The right forearm of a toy robot is an outer shell that still needs its inner side, 100,000 a year; that side also has to support the inner ends of two 2.5 mm pins, which have no heads and must not work out. From the elbow's axis (x toward the hand, z up) and the shell's seam (y outboard), in mm, the shell spans x −11.4 to 47.6 and z −14.5 to 17, rising to 20.7 at its front corner, with 5.4 mm screw bosses at x/z −4.5/10.8, 28/10.8 and 13.5/−6 that end at y 3.1 and take 2.6 x 8 screws with heads 2.15 high. A separate sill forms the shell's lowest 3 mm; its eye, 2 mm thick, sits on the third boss against a shoulder at y 6, and this side has to clamp it there. The pins lie at 0/0 and 42/−0.3 and end at y −0.3, the upper arm turns on the first with its face at y 1.7, the fist on the second with its face at y 3.5, and as the arm slides 19 mm toward the hand this side rubs past a thigh whose face is at y −2.1.

Only 2.1 mm lie between the seam and the thigh, so this is a flat ABS plate 1.8 mm thick that leaves 0.3 mm free. Its hand-side edge is ramped by 0.9 mm over the last 4 mm, so that it rides past the thigh and does not catch on it.

Two bosses, 5.4 mm across, rise to within 0.1 mm of the upper arm and the fist, and keep both from drifting sideways. Each has a blind hole of 2.62 mm for a pin. A floor of 1.1 mm closes it, so the pins are shut in and need no heads.

The three screws are driven from this side. Their wells reach 1.7 mm past the seam, which sinks the heads about 1.3 mm below the face that meets the thigh. A collar in each well takes the shell's boss and lines the two halves up. The third collar ends at y 4, where it clamps the sill's eye against its shoulder.

CAD program (build123d, mm):

```python
"""Right forearm, drawn from the whole toy's origin: the elbow's axis is at x 84, z 18.5, and the shell's seam at y 27.6."""

from functools import cache
from itertools import accumulate
from math import copysign, radians, sin, sqrt, tan
from build123d import *

DRAFT = 1
RIB_DRAFT = 0.7
PLAY = 0.1  # a side at a face
SMOOTH = -1
CLEAR_D = 2.9
BOSS_D = 5.4
WELL_D = 5.4
TUBE_D = 8
SCREW_FLOOR = 1.4
COLLAR = 0.9
PIN_D = 2.5
ARM_PIN_L = 13.5
FAST = 0.12
AXLE_Z = 18.5
BELLY = 4
ARM_Y = 33.3
ELBOW_X = 84
WRIST = (126, 18.2)
ARM_HALF = 4
WRIST_HALF = 2.2
ARM_SEAM = 27.6
ARM_INNER = 25.8
ARM_FRONT = 72.6
ARM_END = 131.6
SIDE_BLOCK = [(ARM_FRONT, 1), (ARM_FRONT, 39.2, 2), (84, 33.4, 8), (94.3, 33.2, 2), (95.3, 19, 8), (105.5, 12, 2.2), (104, 1)]
SIDE_FLANK = [(74, 1), (74, 35.5, 3), (ARM_END, 35.5, 3), (ARM_END, 1)]
ARM_SCREWS = [(79.5, 29.3), (112, 29.3), (97.5, 12.5)]
ARM_SEAT = 29.3
ARM_PIN_Y = 40.8


def Y(u, v, w):
    return Vector(u, w, v)


def Z(u, v, w):
    return Vector(u, v, w)


def circles(spots, diameter):
    return [(u, v, diameter) for u, v in spots]


def inset(shape, by, foot=False):
    """The shape made smaller all round; with foot, its closing edge stays."""
    if isinstance(shape, tuple):
        return (shape[0], shape[1], shape[2] - 2 * by)
    points, out = [Vector(p[0], p[1]) for p in shape], []
    hand = copysign(1, sum(a.cross(b).Z for a, b in zip(points, points[1:] + points[:1])))
    for k, p in enumerate(points):
        a, b = (p - points[k - 1]).normalized(), (points[(k + 1) % len(points)] - p).normalized()
        before, after = by * (not foot or k > 0), by * (not foot or k < len(points) - 1)
        bend = a.cross(b).Z
        p += (b * before - a * after) * hand / bend if abs(bend) > 1e-4 else Vector(-a.Y, a.X) * by * hand
        radius = shape[k][2] if len(shape[k]) > 2 else 0
        out.append((p.X, p.Y, max(radius - by * copysign(1, bend * hand), 0.2) if radius > 0 else radius))
    return out


def sketch(plane, level, shape):
    """The shape as a face at that level."""
    if isinstance(shape, tuple):
        u, v, diameter = shape
        centre = plane(u, v, level)
        seam = plane(u + 0.8, v + 0.6, level) - centre
        return Face(Wire.make_circle(diameter / 2, Plane(centre, x_dir=seam, z_dir=seam.cross(plane(u, v + 1, level) - centre))))
    points, radii = [plane(p[0], p[1], level) for p in shape], [p[2] if len(p) > 2 else 0 for p in shape]
    if set(radii) == {SMOOTH}:
        return Face(Wire([Edge.make_spline(points, periodic=True, parameters=list(range(len(points) + 1)))]))
    edges, run = [], []
    for k in [*range(len(points)), 0]:
        p, radius = points[k], radii[k]
        if radius == SMOOTH:
            run.append(p)
            continue
        a, b = (points[k - 1] - p).normalized(), (points[(k + 1) % len(points)] - p).normalized()
        half = radians(a.get_angle(b)) / 2
        enter, leave = p + a * radius / tan(half), p + b * radius / tan(half)
        if len(run) > 1:
            steps = [0, *accumulate(sqrt((q - o).length) for o, q in zip(run, run[1:] + [enter]))]
            edges.append(Edge.make_spline(run + [enter], parameters=[s / steps[-1] for s in steps]))
        elif run and (enter - run[0]).length > 1e-4:
            edges.append(Edge.make_line(run[0], enter))
        if radius and (k or not run):
            edges.append(Edge.make_three_point_arc(enter, p + (a + b).normalized() * radius * (1 / sin(half) - 1), leave))
        run = [leave]
    return Face(Wire(edges))


def flank(a, b):
    """The face between an edge and the same edge at the next level."""
    corners = [a @ 0, a @ 1, b @ 1, b @ 0]
    flat = a.geom_type == GeomType.LINE and abs((a % 0).cross(b @ 0 - a @ 0).dot(b % 0)) < 1e-8
    return Face(Wire.make_polygon(corners)) if flat else Shell.make_loft([Wire([a]), Wire([b])], ruled=True).face()


def prism(plane, start, end, shape, draft=DRAFT, edge=0, widest=None, far=None):
    """The shape drawn from start to end, with draft away from start (or from the level widest), and an edge radius at the end, where it may become the shape far."""
    widest = start if widest is None else widest
    levels = [start, widest, end] if min(start, end) < widest < max(start, end) else [start, end]
    faces = [sketch(plane, w, inset(far if far and w == end else shape, abs(w - widest) * tan(radians(draft)))) for w in levels]
    if draft:
        solid = Solid(Shell([faces[0], faces[-1], *(flank(*pair) for a, b in zip(faces, faces[1:]) for pair in zip(a.edges(), b.edges()))]))
    else:
        solid = Solid.extrude(faces[0], plane(0, 0, end) - plane(0, 0, start))
    if edge:
        solid = solid.fillet(edge, solid.faces().sort_by(lambda f: (f.center() - faces[-1].center()).length)[0].edges())
    return solid


def pad(plane, start, end, *shapes, within=None, outside=(), mode=Mode.ADD, **form):
    """Adds the shapes from start to end, as far as they lie within one body and outside others."""
    solids = [prism(plane, start, end, shape, **form) for shape in shapes]
    if within:
        solids = [part for solid in solids for part in solid.intersect(within).solids()]
    for other in outside:
        solids = [part for solid in solids for part in solid.cut(other).solids()]
    add(solids, mode=mode)


def pocket(plane, start, end, *shapes, **form):
    pad(plane, start, end, *shapes, mode=Mode.SUBTRACT, **form)


def hole(plane, start, end, *shapes):
    pocket(plane, start, end, *shapes, draft=0)


def pin_hole(plane, mouth, end, spot, diameter):
    """A cored hole with a lead-in."""
    hole(plane, mouth, end, (*spot, diameter))
    way = copysign(1, end - mouth)
    pocket(plane, mouth - way * 0.01, mouth + way * 0.5, (*spot, diameter + 0.5), draft=30)


def screw_wells(plane, face, seat, spots, within=None):
    """Wells from the face down to the screws' seats; each has a collar that takes the boss of the other half."""
    way = copysign(1, seat - face)
    tip = seat + way * SCREW_FLOOR
    pad(plane, tip + way * COLLAR, face + way * 0.9, *circles(spots, TUBE_D), draft=-RIB_DRAFT, within=within)
    pocket(plane, seat, face - way, *circles(spots, WELL_D), draft=-RIB_DRAFT)
    pocket(plane, tip, tip + way * 2 * COLLAR, *circles(spots, BOSS_D + 0.2), draft=-5)
    hole(plane, seat, tip, *circles(spots, CLEAR_D))


@cache
def make_right_forearm():
    with BuildPart() as forearm:
        pad(Y, ARM_SEAM, ARM_INNER, [(ARM_FRONT, BELLY, 1), SIDE_BLOCK[1], (80, 35.5), SIDE_FLANK[2], (ARM_END, BELLY, 1)], draft=3)
        hole(Z, 0, 40, [(ARM_END - 4, ARM_INNER), (ARM_END + 1, ARM_INNER - 1), (ARM_END + 1, ARM_INNER + 1.1)])  # ramp that rides past the thigh
        screw_wells(Y, ARM_INNER, ARM_SEAT, ARM_SCREWS)
        for spot, half in (((ELBOW_X, AXLE_Z), ARM_HALF), (WRIST, WRIST_HALF)):
            pad(Y, ARM_Y - half - PLAY, ARM_SEAM - 0.5, (*spot, BOSS_D), draft=-RIB_DRAFT)
            pin_hole(Y, ARM_Y - half - PLAY, ARM_PIN_Y - ARM_PIN_L - 0.4, spot, PIN_D + FAST)
    return forearm.part


result = make_right_forearm()
```
